One finger should open this case, with 5 to 15 N, and one thumb should shut it. Design the piece that links the lid's front to a press stud on the body.

Heights are from the joint between lid and body, depths from the body's front face. The lid's face is 0.7 mm proud, with a lip 1.1 mm proud at the joint. It has two 3.1 mm holes, 15 mm apart, 11.5 mm up. The stud is in the middle, 17 mm down. Its socket, 12.8 mm wide, fills the depth from 0.6 to 4.1 mm and is clinched to your piece through a 3.5 mm hole, under a 15 mm cap. It takes 16 N to pull off squarely.

If the case is shaken upside down, the lid pulls on this piece with 10 N. It flexes 10,000 times, outdoors. 5,000 a year.

It must bend at each opening yet pull straight when shut, which suits 2 mm vegetable-tanned leather. The tab is 24.2 mm wide and ends in a half-round tip 14 mm below the stud. The tip reaches 6.5 mm past the cap, with a 4.1 mm gap behind it for a fingertip.

It bends out from a line 5 mm above the joint. The stud is 22 mm from that line and the tip 36 mm, so opening takes 16 x 22 / 36 = 10 N, plus a little for the leather's own stiffness.

The lid's face and the socket's back are 3.4 mm apart in depth, so the tab is cranked over a form, clear of the lid's lip, and lies flat at both ends. At the lid's holes 36 mm² of leather remains: 10 / 36 = 0.3 N/mm². Outline and holes are cut in one stroke of a steel-rule die. The upper corners are rounded to 4.6 mm about the holes.

The part in CadQuery (millimetres):

```python
"""Closure tab. z = 0 is the case's underside, 53 mm below the joint; y = 0 is the case's middle, 35 mm behind the body's front face."""

import cadquery as cq

SPAN = 55
RADIUS = 35
HIDE, THICK_HIDE, SPLIT_HIDE = 1.5, 2, 1  # vegetable-tanned
CARD = 1
NECK_PLAY = 0.7
CORE_R = RADIUS - HIDE
BORE_R = CORE_R - CARD
LID_BORE_R = BORE_R + NECK_PLAY
LID_CORE_R = LID_BORE_R + SPLIT_HIDE
LID_R = LID_CORE_R + HIDE
RIVET_HOLE = 3.1
SNAP_Z, SNAP_HOLE = 36, 3.5
SNAP_CAP = 15
SNAP_DEEP = 3.5
SNAP_FLANGE = 0.6
LID_ROW = 64.5
CORNER_R = 4.6
FOLD_R = 10
ON_BODY, ON_LID = RADIUS + THICK_HIDE / 2, LID_R + THICK_HIDE / 2
TAB_PITCH, TAB_TIP, TAB_ROOT = 15, 22, 58
TAB_W = TAB_PITCH + 2 * CORNER_R
ON_SNAP = ON_BODY + SNAP_FLANGE + SNAP_DEEP
# starts below the tip, which the outline cuts round
TAB_PATH = [(ON_SNAP, 0), (ON_SNAP, SNAP_Z + SNAP_CAP * 0.75), (ON_LID, TAB_ROOT), (ON_LID, LID_ROW + CORNER_R)]
TAB_HOLES = [(i * TAB_PITCH / 2, LID_ROW) for i in (-1, 1)]


def flap(path, outline):
    """A piece of the thick leather, bent along path and cut to outline, on the +y side."""
    bend = cq.Wire.makePolygon([cq.Vector(0, y, z) for y, z in path]).fillet(FOLD_R)
    strip = cq.Workplane("XY", origin=(0, *path[0])).rect(SPAN, THICK_HIDE).sweep(bend)
    return strip.intersect(outline.extrude(-2 * RADIUS))


def tab_outline(high=LID_ROW):
    top = high + CORNER_R
    return (
        cq.Workplane("XZ")
        .moveTo(-TAB_W / 2, TAB_TIP + TAB_W / 2)
        .threePointArc((0, TAB_TIP), (TAB_W / 2, TAB_TIP + TAB_W / 2))
        .lineTo(TAB_W / 2, top - CORNER_R)
        .tangentArcPoint((-CORNER_R, CORNER_R))
        .lineTo(-TAB_W / 2 + CORNER_R, top)
        .tangentArcPoint((-CORNER_R, -CORNER_R))
        .close()
    )


rivet_holes = cq.Workplane("XZ").pushPoints(TAB_HOLES).circle(RIVET_HOLE / 2).extrude(-2 * RADIUS)
snap_hole = cq.Workplane("XZ").center(0, SNAP_Z).circle(SNAP_HOLE / 2).extrude(-2 * RADIUS)

result = flap(TAB_PATH, tab_outline()).cut(rivet_holes).cut(snap_hole)
```
